- The middle block of a laser welding head: the beam passes down it, and a tilted glass inside sends the camera's view out sideways. The whole head, about 10 kg, hangs on it.
- Datum: centre of the lower face, z up the beam; mm.
- Lower block: 84 square, four M6 threads at (±33, ±33), two 4 mm pins at (0, ±33). Its top face holds a 40 × 1.5 O-ring round the beam, which needs a plain face above it.
- Upper block: seated at z 130, same outline; its four M6 bolts and two pins come at the same places. The joint must keep out fume.
- Beam passage: Ø30.
- Glass holder, from +x at z 66: plug Ø56 × 66 long, flange 70 square, four M4 at ±29.
- Carrier plate on the +y face: four M6 at x ±21, z 50 and 108; 6 mm pins at x 0, z 46 and 112.
- The lower bolts can't be reached from above once the stack is built.
- 300 a year.

Four faces of this block locate something, so I mill it from solid 6061-T6 on six sides, then tumble and anodise it. It keeps its neighbours' 84 mm square and is 130 high.

The 30 mm beam bore crosses a 56 mm bore for the glass holder. That one is 74 deep, so the plug's end stays free. It leaves 14 mm of wall at the sides and 10 at the far end.

The lower bolts go in from the side. Each corner has a pocket from z 5 to 27, which takes an M6 × 16 hexagon bolt sideways and leaves a 5 mm foot under its head. The pockets end 11 mm below the holder's bore.

Threads for the upper bolts are in the top face, with an O-ring groove round the beam. Reamed pin holes above, below and at the back keep the optics in line. The back threads are 12 deep. The front face also has ten M6 threads.

The part in build123d (millimetres):

```python
"""Splitter block."""

import math
from collections import namedtuple
from build123d import *

WORLD = Location()
LEAD_IN = 0.5
PITCH = {3: 0.5, 4: 0.7, 5: 0.8, 6: 1, 8: 1.25, 10: 1.5, 12: 1.75, 16: 2, 20: 2.5}
CLEAR = {3: 3.4, 4: 4.5, 5: 5.5, 6: 6.6, 8: 9, 10: 11, 12: 13.5, 16: 17.5, 20: 22}
DRILL_POINT, JIG_POINT, LARGEST_TWIST_DRILL = 140, 118, 25
ADD = Mode.ADD
CUT = Mode.SUBTRACT
ON_FLOOR = (Align.CENTER, Align.CENTER, Align.MIN)
FACING = {"+Z": Rot(0, 0, 0), "-Z": Rot(180, 0, 0), "+Y": Rot(-90, 0, 0), "-Y": Rot(90, 0, 0), "+X": Rot(0, 90, 0), "-X": Rot(0, -90, 0)}
CENTRE = [(0, 0)]


def oblong(u0, u1, v0, v1, radius=0):
    return [(u0, v0, radius), (u1, v0, radius), (u1, v1, radius), (u0, v1, radius)]


def four(u, v):
    return [(u, v), (-u, v), (-u, -v), (u, -v)]


def spots(face, level, points=CENTRE):
    """Places on the face that looks along `face`; points are on the two other axes, in the order x, y, z."""
    k = "XYZ".index(face[1])
    return [Pos(*p[:k], level, *p[k:2]) * FACING[face] for p in points]


def spot(face, level, point=(0, 0)):
    return spots(face, level, [point])[0]


def across(axis, level):
    return {"X": Plane.YZ.offset(level), "Y": Plane.XZ.offset(-level), "Z": Plane.XY.offset(level)}[axis]


def outline(corners, plane=Plane.XY):
    """A sketch through corners (u, v) or (u, v, radius)."""
    points = [c[:2] for c in corners]
    if sum(a[0] * b[1] - a[1] * b[0] for a, b in zip(points, points[1:] + points[:1])) < 0:
        points.reverse()
    with BuildSketch(plane) as sketch:
        Polygon(*points, align=None)
        for corner in corners:
            if len(corner) > 2 and corner[2]:
                fillet(sketch.vertices().sort_by_distance((*corner[:2], 0))[0], corner[2])
    return sketch.sketch


def prism(corners, axis, start, end, mode=ADD, draft=0.0):
    """Extrudes an outline along an axis; with draft it narrows toward its end."""
    plane = across(axis, start)
    if plane.z_dir.dot(across(axis, end).origin - plane.origin) < 0:
        plane, corners = Plane(plane.origin, plane.x_dir, -plane.z_dir), [(c[0], -c[1], *c[2:]) for c in corners]
    extrude(outline(corners, plane), abs(end - start), taper=draft, mode=mode)


def turn(profile, place=WORLD, mode=ADD):
    """Revolves corners (radius, height) about the z axis of a place."""
    plane = Plane(place)
    revolve(outline(profile, Plane(place * Plane.XZ.location)), Axis(plane.origin, plane.z_dir), mode=mode)


Holes = namedtuple("Holes", "kind places d depth through pitch above", defaults=(False, 0, 0))


def drilled(places, d, depth, through=True):
    return Holes("drill", places, d, depth, through)


def tapped(places, d, depth, through=False, pitch=0):
    return Holes("tap", places, d, depth, through, pitch or PITCH[d])


def reamed(places, d, depth, through=False):
    return Holes("ream", places, d, depth, through)


def seat(place, d, depth):
    """An H7 bore with a lead-in."""
    return Holes("seat", [place], d, depth)


SQUEEZE, GROOVE_WIDE, STRETCH = 0.2, 1.75, 0.3  # of an O-ring's cord; a groove's width over its depth; on the ring's bore


def gland(size):
    """How deep an O-ring's seat is."""
    return size[1] * (1 - SQUEEZE)


def grooved(places, size):
    """Face grooves whose inner wall holds the O-ring by its stretch."""
    return Holes("groove", places, size[0] + STRETCH + 2 * GROOVE_WIDE * gland(size), gland(size))


def pilot(holes):
    """Diameter and full depth of the drill for a drilled, tapped or reamed hole."""
    if holes.kind == "tap":
        return round((holes.d - holes.pitch) * 20) / 20, holes.depth + (4 if holes.through else 3) * holes.pitch
    if holes.kind == "ream":
        return holes.d - 0.2, holes.depth + 1
    if holes.kind == "gauge":  # reamed to its floor in a jig
        return holes.d - 0.2, holes.depth + 0.1
    return holes.d, holes.depth + 0.5 * holes.through


def full_depth(holes):
    """How far the tap or reamer goes."""
    return holes.depth + (2 * holes.pitch or 0.5) * holes.through


def drill(*features):
    tools = []
    for holes in features:
        r, (core, deep) = holes.d / 2, pilot(holes)
        mouth = [(r + LEAD_IN, 0), (r, -LEAD_IN)] if holes.kind in ("seat", "edge") else [(r, holes.above)]
        wall = [(r, -full_depth(holes))] + [(core / 2, -full_depth(holes)), (core / 2, -deep)] * (core < holes.d)
        pointed = holes.kind in ("drill", "tap", "ream", "gauge") and core <= LARGEST_TWIST_DRILL
        point = JIG_POINT if holes.kind == "gauge" else DRILL_POINT
        inner = r - GROOVE_WIDE * holes.depth if holes.kind == "groove" else 0
        with BuildPart(mode=Mode.PRIVATE) as tool:
            turn([(inner, holes.above), *mouth, *wall, (inner, -deep - pointed * core / 2 / math.tan(math.radians(point / 2)))])
        tools += [place * tool.part for place in holes.places]
    add(tools, mode=CUT, clean=False)


def around(centres, points):
    return [(a + u, b + v) for a, b in centres for u, v in points]


BLOCK, BEAM_BORE, BLOCK_BOLTS, NOTCH, NOTCH_RADIUS = 84, 30, four(33, 33), 23, 4.5
HEIGHTS = dict(tip=18, cone=55, nozzle=45, window=22, focus=38, splitter=130, collimator=142, barrel=96, socket=44)
CAMERA_PORT = 66
HEAD_BOLTS = [(x, z) for x in (-21, 21) for z in (50, 108)]
HEAD_DOWELS = [(0, 46), (0, 112)]


def notches(low, high):
    """The two corner pockets for screw heads, as seen from the front or the back."""
    inner, outer = BLOCK / 2 - NOTCH, BLOCK / 2 + 10
    return [oblong(inner, outer, low, high, NOTCH_RADIUS), oblong(-outer, -inner, low, high, NOTCH_RADIUS)]


def cut_notches(span):
    for corners in notches(*span):
        for side in (-1, 1):
            prism(corners, "Y", side * BLOCK / 2, side * (BLOCK / 2 - NOTCH), CUT)


BLOCK_DOWELS, BEAM_SEAL = [(0, -33), (0, 33)], (40, 1.5)  # a dowel and a diamond pin centre each block on the next, and an O-ring keeps fume from the beam
LOWER_DOWELS = reamed(spots("-Z", 0, BLOCK_DOWELS), 4, 6)


def upper_dowels(block):
    return reamed(spots("+Z", HEIGHTS[block], BLOCK_DOWELS), 4, 5)


def upper_joint(block):
    return dict(upper_dowels=upper_dowels(block), seal_groove=grooved(spots("+Z", HEIGHTS[block]), BEAM_SEAL))


SPLITTER_NOTCH = (5, 27)
PLUG = 56
HOLDER_BOLTS = four(29, 29)
SPLITTER_HOLES = dict(
    beam=drilled(spots("+Z", HEIGHTS["splitter"]), BEAM_BORE, HEIGHTS["splitter"]), upper_threads=tapped(spots("+Z", HEIGHTS["splitter"], BLOCK_BOLTS), 6, 13),
    bolts=drilled(spots("-Z", 0, BLOCK_BOLTS), CLEAR[6], SPLITTER_NOTCH[0]),
    front_threads=tapped(spots("-Y", -BLOCK / 2, [(x, 50 + 14.5 * k) for x in (-21, 21) for k in range(5)]), 6, 8.5),
    back_threads=tapped(spots("+Y", BLOCK / 2, HEAD_BOLTS), 6, 12), back_dowels=reamed(spots("+Y", BLOCK / 2, HEAD_DOWELS), 6, 10),
    lower_dowels=LOWER_DOWELS, **upper_joint("splitter"),
    holder_seat=seat(spot("+X", BLOCK / 2, (0, CAMERA_PORT)), PLUG, 74),
    holder_threads=tapped(spots("+X", BLOCK / 2, around([(0, CAMERA_PORT)], HOLDER_BOLTS)), 4, 10))

with BuildPart() as part:
    Box(BLOCK, BLOCK, HEIGHTS["splitter"], align=ON_FLOOR)
    cut_notches(SPLITTER_NOTCH)
    drill(*SPLITTER_HOLES.values())

result = part.part
```
